A drone's stabilised camera hangs on four silicone balls. This part stands between the decks and is the fixed side of that mount. Datum: the middle of its front face, where the balls bear.

- Decks 38 mm apart, 1.6 mm thick. One M3 x 6 screw through each deck at 25 mm to either side, 4.5 mm behind the front face.
- Balls at 24 mm to each side and 10 mm up and down. Each buttons in with a 6 mm neck made for a 2 mm plate, and an 8.5 mm head behind it, which must be reachable by hand.
- The camera's weight pulls forward and down with 0.11 N m at rest, and 0.34 N m at full thrust.
- Depth available: 8.35 mm from the front face. Behind that, press-in nuts stand 1.5 mm down from the upper deck.
- 30 a year.

The balls want a 2 mm plate, but the deck screws need far more depth. A channel gives both: a 2 mm web at the front, and a rail along the top and bottom edges that runs back to 8 mm. The load is small, 0.34 N m over 20 mm or 8.5 N on each upper ball, so these fits decide the sizes.

The rails are 4.5 mm high. An M3 x 6 screw passes 1.6 mm of deck and uses the remaining 4.4 mm as thread. Higher rails would foul the balls' heads, which clear them by 0.25 mm. The channel is open at both ends, so fingers can pull the heads through.

I mill it from 6061: channel, ball holes and outline from behind, then the front is faced, and the rails are drilled and tapped from their edges. The wall is 58 mm wide, which leaves 2.5 mm outside the screw threads. There is a 22 mm window in the middle of the web.

The part in OpenSCAD (millimetres):

```openscad
// Gimbal wall. Stands between the decks. Its z is the aircraft's x, from the middle of the front face.

$fn = 96;
eps = 0.01;

deck_gap = 38;
wall_x = 100;
wall_screw_y = 25;
wall_back = 96.5;
wall_front = 104.5;
web_t = 2;
rail_h = 4.5;
rail_half = 29;
wall_window_d = 22;
damper_grid = [48, 20];
dampers = [for (up = [1, -1], side = [-1, 1]) [side * damper_grid[0] / 2, up * damper_grid[1] / 2]];
damper_neck = 6;

wall_depth = wall_front - wall_back;

module box_down(size) {
    translate([-size[0] / 2, -size[1] / 2, -size[2]])
        cube(size);
}

module web_hole(d) {
    translate([0, 0, -web_t - eps])
        cylinder(d = d, h = web_t + 2 * eps);
}

module wall() {
    difference() {
        box_down([2 * rail_half, deck_gap, wall_depth]);

        translate([0, 0, -web_t])  // leaves a rail above and below
            box_down([4 * rail_half, deck_gap - 2 * rail_h, wall_depth]);

        web_hole(wall_window_d);

        for (p = dampers)
            translate(p)
                web_hole(damper_neck);

        for (side = [1, -1])
            translate([side * wall_screw_y, 0, wall_x - wall_front])
                rotate([90, 0, 0])
                    cylinder(r = 1.5, h = deck_gap + 2 * eps, center = true);
    }
}

wall();
```
